- Ties the two side plates of a triangular track unit together near a corner, and takes the thrust of the screws that tension the track.
- Plates: inner faces 44 mm apart. Each has three countersunk M2.5 holes in a row, 12.5 mm apart; the bar's middle plane runs through both rows.
- Two tensioning screws press inward, square to that plane, 18.8 mm either side of mid-length. Their 90° points, with a 0.75 mm flat, end 6.2 mm outside the plane and must not wander.
- Each pushes with up to 250 N.
- At some corners a drive chain, 6.9 mm wide, crosses the plane in two runs, 9.6 mm from mid-length. The nearer run passes 5 mm from the centre line, the farther reaches 16 mm.
- Grit and knocks. Twelve a year.

The chain decides the outline. Between the plates the bar narrows to a 9 mm waist, 4.5 mm either side of the centre line, and the runs pass beside it. At the ends it widens to feet of 32 × 7 mm for the rows of three screws, which keep the plates square to each other. Fillets of 3.5 mm join feet and waist. Both ends are alike, so the bar fits any corner either way round.

The bar is 6 mm thick. Two pads, 4 mm high, bring its surface out to the tensioning screws. Each has a dimple 2.4 mm across, in whose rim the screw's point sinks (2.4 − 0.75) / 2 = 0.8 mm and stays centred. The pads stand on the feet, so the 250 N passes into the plates close by and hardly bends the waist.

It is milled flat from 6061 bar, then tapped in both ends.

The model, in FreeCAD:

```python
"""Cross bar."""

import FreeCAD as App
import Part
from FreeCAD import Vector

THREAD_PITCH = {2: 0.4, 2.5: 0.45, 3: 0.5}  # ISO 261 coarse
TRIANGLE_W = 50
PLATE_T = 3
CHAIN_Z = TRIANGLE_W / 2
BAR_SCREWS = (-12.5, 0, 12.5)
BAR_T, BAR_FOOT_W, BAR_FOOT_H, BAR_WAIST, BAR_FILLET = 6, 32, 7, 9, 3.5
JACK_Z = (6.2, TRIANGLE_W - 6.2)
JACK_PAD = 4
DIMPLE_D = 2.4


def holes(kind, size, depth, points, along):
    """Holes of one kind: tapped (blind) or tapped through."""
    return [(kind, size, depth, Vector(*p), Vector(*along)) for p in points]


def drill_size(size):
    return round(size - THREAD_PITCH[size], 2)


def drill_depth(size, depth):
    """A blind thread is drilled two pitches deeper."""
    return depth + 2 * THREAD_PITCH[size]


def drill(part, bores):
    """Cuts holes into the part."""
    tools = []
    for kind, size, depth, at, along in bores:
        tools.append(Part.makeCylinder(size / 2, depth, at, along))
        if kind == "tapped":
            tools.append(Part.makeCylinder(drill_size(size) / 2, drill_depth(size, depth), at, along))
    return part.cut(tools)


BAR_L = TRIANGLE_W - 2 * PLATE_T
CROSS_BAR_HOLES = [bore for way in (-1, 1) for y in BAR_SCREWS for bore in holes("tapped through" if y else "tapped", 2.5, BAR_FOOT_H if y else 6, [(y, way * BAR_L / 2, 0)], (0, -way, 0))]
DIMPLES = [Vector(0, z - CHAIN_Z, BAR_T / 2 + JACK_PAD) for z in JACK_Z]


def make_cross_bar():  # the drive chain passes either side of its waist
    part = Part.makeBox(BAR_FOOT_W, BAR_L, BAR_T, Vector(-BAR_FOOT_W / 2, -BAR_L / 2, -BAR_T / 2))

    window_h = BAR_L - 2 * BAR_FOOT_H
    for way in (-1, 1):
        x = way * (BAR_WAIST + BAR_FOOT_W) / 2
        window = Part.makeBox(BAR_FOOT_W, window_h, BAR_T, Vector(x - BAR_FOOT_W / 2, -window_h / 2, -BAR_T / 2))
        upright = [e for e in window.Edges if e.BoundBox.ZLength > BAR_T / 2]
        part = part.cut(window.makeFillet(BAR_FILLET, upright))

    pads = []  # pads for the jack screws
    for way in (-1, 1):
        y = way * (BAR_L - BAR_FOOT_H) / 2
        pads.append(Part.makeBox(BAR_WAIST, BAR_FOOT_H, JACK_PAD, Vector(-BAR_WAIST / 2, y - BAR_FOOT_H / 2, BAR_T / 2)))
    part = part.multiFuse(pads).removeSplitter()

    part = part.cut([Part.makeCone(0, DIMPLE_D / 2, DIMPLE_D / 2, p - Vector(0, 0, DIMPLE_D / 2)) for p in DIMPLES])
    return drill(part, CROSS_BAR_HOLES)


result = make_cross_bar()
Part.show(result)
```
